A pair of these holds the flight camera in a quadcopter's nose, one each side with 20 mm between them; left and right must be the same part, 600 a year. Distances run forward from the frame's centre and heights from the base plate's upper face. The 3 mm base plate has a slot 3.96 mm long at 81 mm, and the 3 mm top plate, resting on 25 mm standoffs, has slots 6.05 mm long at 72.5 mm and 4.05 mm at 43.5 mm; all are 2.7 mm wide. The top plate ends 82 mm forward. A spacer with M3 screws ties the pair at 47.5 mm, height 17 mm. Cameras are 14 to 20 mm wide, with M2 side screws, and tilt by hand; those under 20 mm sit on spacers. A strap up to 2 mm thick passes just under the top plate between its slots.

The slots set the principle: a flat plate with one tab at its foot and two on top, routed from 2.5 mm phenolic laminate. Both faces are chamfered, so it serves either side.

The foot tab is 4 mm long, 0.04 mm longer than its slot, so the plate stands by itself during assembly. The top tabs have 0.05 mm of play. Notches beside the tabs let them seat down to the root despite the cutter's radius. The shoulders are at 25.05 mm, 0.05 mm above the standoffs, so the top plate clamps them.

Three M2 holes and a slot take the camera's side screws; 19 and 20 mm cameras tilt in the middle hole, 81 mm forward and 13.8 mm up. The nose reaches about 11 mm ahead of that pivot and rises in front of the top plate. A dip to 22 mm leaves 3 mm for the strap.

The model, in build123d:

```python
"""Camera plate, lying flat: forward is -x from the frame's centre, and y is the height over the base plate's upper face."""

import math
from build123d import *

BASE_T = 3.0
TOP_T = 3.0
CAMERA_T = 2.5
EDGE = 0.4  # chamfer round both faces, since the plate is fitted either way round
CORNER, TIP = 0.9, 0.6  # smallest inside and outside corner of the routed plate
LONG_POST = 25.0
M2_HOLE, M3_HOLE = 2.2, 3.2
CUT_PLAY = 0.3  # between routed edges that only face each other
PINCH = 0.05  # the camera plates stand so much over the standoffs, and the top plate clamps them
TOP_HALF = [(-73, 0, 10), (-75.5, 7.3, 5), (-82, 9.7, 0.8), (-82, 13, 1.5), (-76, 20.6, 4), (-71, 20.6, 4), (-65, 15.3, 2),
            (-41.3, 15.3, 1.5), (-39.5, 16.5, 1), (-32, 15.7, 2), (-29, 13.4, 2), (19.5, 13.4, 3), (24, 23.5, 2.5), (30, 22, 4),
            (35.3, 13.8, 2), (68.7, 9.8, 4), (76, 15.2, 1.5), (90.7, 13.9, 2.5), (90.7, 5.8, 2.5), (84.3, 5.8, 2), (81, 0, 4)]
CAMERA_H = LONG_POST + PINCH  # to the shoulders under the top plate
TOP_TABS = [(-72.5, 6.0), (-43.5, 4.0)]  # middle, length
FOOT_TAB = (-81.0, 4.0)
NOSE_STEP = TOP_HALF[2][0] - CUT_PLAY  # the nose rises in front of the top plate's fork
ROOT_RELIEF = (2.4, 1.7)  # run and depth of the notch beside a tab, which lets it seat down to its root
CAMERA_REAR = [(-75, 0, TIP), (-75, 6, 8), (-72.5, 14.2, 2.5), (-63, 15.5, 10), (-52.5, 15.5, 2), (-50, 12.8, 3), (-44.5, 12.8, 3), (-39.3, 21.5, 2)]
STRAP_NOTCH = [(-47.5, 22, 1.5), (-63.5, 22, 1.2), (-64, CAMERA_H, TIP)]
CAMERA_NOSE = [(NOSE_STEP, 28.4, TIP), (-90, 24, 12), (-92.5, 15.8, TIP), (-83.5, 10.3, 3), (-83.5, 4.5, 2), (-87.5, 2.7, 1.5), (-87.5, 0, TIP)]
CAMERA_HOLES = [(-85.5, 15.3), (-81, 13.8), (-81, 10.8)]  # M2 pivot screws; 19 and 20 mm cameras tilt in the middle one
CAMERA_SLOT, CAMERA_SLOT_TRAVEL = (-79, 17), 4.0  # for a 14 mm camera, or a larger one's second screw
BRACE_AT = (-47.5, 17.0)


def outline(corners):
    """A sketch through the corners (x, y, radius)."""
    with BuildSketch() as sketch:
        with BuildLine():
            FilletPolyline(*[corner[:2] for corner in corners], radius=[corner[2] for corner in corners], close=True)
        make_face()
    return sketch.sketch


def upper_rim(part):
    """The edges round a blank's upper face."""
    return part.edges().group_by(Axis.Z)[-1]


def lower_rim(part):
    return part.edges().group_by(Axis.Z)[0]


def tab(x, length, root, tip):
    """The corners of a tab on the camera plate and of the notches beside it, from back to front; root and tip are heights."""
    run, depth = ROOT_RELIEF
    flank = [(length / 2 + run, root, TIP), (length / 2, root - math.copysign(depth, tip - root), CORNER), (length / 2, tip, TIP)]
    return [(x + u, y, r) for u, y, r in flank] + [(x - u, y, r) for u, y, r in reversed(flank)]


front_tab, rear_tab = (tab(x, length, CAMERA_H, LONG_POST + TOP_T) for x, length in TOP_TABS)
foot = tab(*FOOT_TAB, 0, CUT_PLAY - BASE_T)[::-1]
nose_notch = [(NOSE_STEP + ROOT_RELIEF[0], CAMERA_H, TIP), (NOSE_STEP, CAMERA_H - ROOT_RELIEF[1], CORNER)]
with BuildPart() as plate:
    extrude(outline(foot + CAMERA_REAR + rear_tab[1:-1] + STRAP_NOTCH + front_tab + nose_notch + CAMERA_NOSE), CAMERA_T)
    chamfer(upper_rim(plate) + lower_rim(plate), EDGE)
    with BuildSketch():
        with Locations(CAMERA_SLOT):
            SlotCenterToCenter(CAMERA_SLOT_TRAVEL, M2_HOLE)
    extrude(amount=CAMERA_T, mode=Mode.SUBTRACT)
    with Locations(*CAMERA_HOLES):
        Hole(M2_HOLE / 2)
    with Locations(BRACE_AT):
        Hole(M3_HOLE / 2)

result = plate.part
```
